In a spectrophotometer a nut on a lead screw pushes a pin and so turns the grating. Distances are from the screw's axis.

- Screw: M6 x 1, steel. 1 mm of travel is 30.5 nm of wavelength, and the whole instrument may be 1 nm out.
- Pin: 4 mm steel, upright, on the motor's side of the nut, held against it by a spring. It reaches from 5.5 mm below to 8.5 mm above the axis, and wanders from 12.4 to 28.3 mm in front of it. The arm that carries it swings over the nut, from 8.5 to 14.5 mm above the axis; its round end reaches 5 mm from the pin's centre.
- Guide rod: 4 mm, parallel, 19 mm above. It may stop the nut from turning, but not bend it aside.
- Home switch: a 3.2 mm slot below the axis, 10.4 to 16.6 mm down. Its 3 mm base sits on the end plate away from the motor.
- End plates: 53.4 mm apart; the nut travels 37.4 mm between them. Screw heads 4.5 mm wide stand on the motor's plate, 11.5 mm to each side, above and below.
- 3,000 a year.

Any error of this nut goes straight into the wavelength: 0.01 mm is 0.3 nm. It is milled from acetal, which slides easily on the steel screw, rod and pin.

The push face reaches 35 mm forward, past the pin's furthest place. The contact wanders 16 mm along it, so a face out of square would shift the reading; face, thread and fork are therefore cut in one set-up.

The nut is 16 mm long. That leaves the 37.4 mm of travel between the plates and gives 16 turns of thread.

A fork 4.1 mm wide, open at the top, straddles the rod. It stops rotation and leaves the nut free to follow the screw. Its 0.1 mm of play, 19 mm out, is 0.1 / 19 / 2π = 0.0008 turn, or 0.03 nm.

Below, a 2 mm fin enters the switch's slot. Its last 4 mm are cut back, so it clears the switch's base at the end stop. Push arm and fork post are 12 mm wide and pass between the motor's screw heads.

CAD program (CadQuery, mm):

```python
"""Slider. Nut of the lead screw: its face on z = 0 pushes the arm's pin, and its fin breaks the home switch's beam. The fork on the rod only keeps it from turning. The z axis is the screw's, with the motor toward +z; +y is up and -x is forward."""

import cadquery as cq

ROD_D = 4
SLIDER_T = 16
FORK_Y = 15

SLIDER = [(-35, -6), (-1, -6), (-1, -16), (1, -16), (1, -6), (6, -6), (6, 24), (-6, 24), (-6, 6), (-35, 6)]
FIN_STEP = (-9, 4)

body = cq.Workplane("XY").polyline(SLIDER).close().extrude(-SLIDER_T)
body = body.edges("|Z and (<X or >X or >Y)").fillet(2)
body = body.edges("|Z").edges(cq.selectors.BoxSelector((-2, -7, -SLIDER_T), (2, -5, 0))).fillet(2.6)
body = body.edges("|Z").edges(cq.selectors.NearestToPointSelector((-6, 6, -SLIDER_T / 2))).fillet(3)

# clears the switch's base
fin_step = (
    cq.Workplane("XY", origin=(0, -20, -SLIDER_T))
    .box(10, FIN_STEP[0] + 20, FIN_STEP[1], centered=(True, False, False))
)

fork = (
    cq.Workplane("XY", origin=(0, FORK_Y, -SLIDER_T))
    .box(ROD_D + 2 * 0.05, 30 - FORK_Y, SLIDER_T, centered=(True, False, False))
    .edges("|Z and <Y")
    .fillet(1.8)
)

result = (
    body.cut(fin_step)
    .faces(">Z")
    .workplane(origin=(0, 0, 0))
    .hole(6)  # M6
    .cut(fork)
)
```
